Two charging pins of opposite polarity, 13.8 V and 0.5 A, need a holder that insulates them and hides their lead ends.

- Pins: round shanks, 6 mm across and 14.5 mm long, on one line, pointing outward left and right. Their shoulders bear on the holder's end faces, 79 mm apart.
- Each pin has an M3 cross thread 10.5 mm from its shoulder, and a flat 1.5 mm behind its axis. A ring tag, 5.5 mm across with a 3.6 mm sleeve, is screwed to that flat from behind.
- The M3 x 8 screw should also keep the pin in.
- Above is a flat bracket, 79 mm wide, with two M5 clearance holes 36 mm apart, 4 mm ahead of the pins' line.
- Docking pushes and knocks by hand reach 100 N.
- 200 holders a year, used in dry workshops.

The holder must insulate and also take threads, so I use solid acetal bar, sawn to 79 x 19 x 14.5 mm. It then needs only drilling, tapping and one milled channel, and no mould.

A 6 mm hole, 15 mm deep, enters each end for a pin. Two M5 threads run right through the 14.5 mm height, long enough for a soft material. The pins' inner ends stay 50 mm apart.

The channel along the back is 8 mm wide and 6 mm deep. Its floor is level with the pins' flats, so the ring tags lie flat, and 3 mm of wall remains to the M5 threads.

At each tag a 3.4 mm hole crosses the pin's hole and ends 4.5 mm from the front. The tag's screw passes through the pin into this hole, so the pin cannot be pulled out while the screw is in.

The part in CadQuery (millimetres):

```python
"""Contact block. The leads' tags lie in a channel in its back."""

import cadquery as cq

SIDES = (1, -1)
CLEAR = {3: 3.4, 4: 4.5, 5: 5.5, 6: 6.6}
BLOCK = (79, 19, 14.5)
BLOCK_SCREW = (18, -2)
PIN_D = 6
PIN_IN = 14.5
PIN_Y = 2
PIN_FLAT, PIN_SCREW, PIN_LOCK = 1.5, 10.5, 7  # the screw of the lead's ring tag passes through the pin into the block, and so keeps the pin
LEAD_CHANNEL = 8

TAG_X, TAG_Y, PIN_BORE_L = BLOCK[0] / 2 - PIN_SCREW, PIN_Y + PIN_FLAT, PIN_IN + 0.5

drilled = (
    cq.Workplane("XY", origin=(BLOCK[0] / 2, PIN_Y, 0))
    .polyline([(0, 0), (0, PIN_D / 2), (-PIN_BORE_L, PIN_D / 2), (-PIN_BORE_L - 0.3 * PIN_D, 0)])
    .close()
    .revolve(360, (0, 0, 0), (1, 0, 0))
)
channel = (
    cq.Workplane("XZ", origin=(0, TAG_Y, 0))
    .slot2D(2 * TAG_X + LEAD_CHANNEL, LEAD_CHANNEL)
    .extrude(-BLOCK[1])
)
tag_screws = (
    cq.Workplane("XZ", origin=(0, PIN_Y, 0))
    .pushPoints([(s * TAG_X, 0) for s in SIDES])
    .circle(CLEAR[3] / 2)
    .extrude(PIN_LOCK, both=True)
)

result = (
    cq.Workplane("XY")
    .box(*BLOCK)
    .faces(">Z")
    .workplane(origin=(0, 0, 0))
    .pushPoints([(s * BLOCK_SCREW[0], BLOCK_SCREW[1]) for s in SIDES])
    .hole(5)
    .cut(drilled)
    .cut(drilled.mirror("YZ"))
    .cut(channel)
    .cut(tag_screws)
)
```
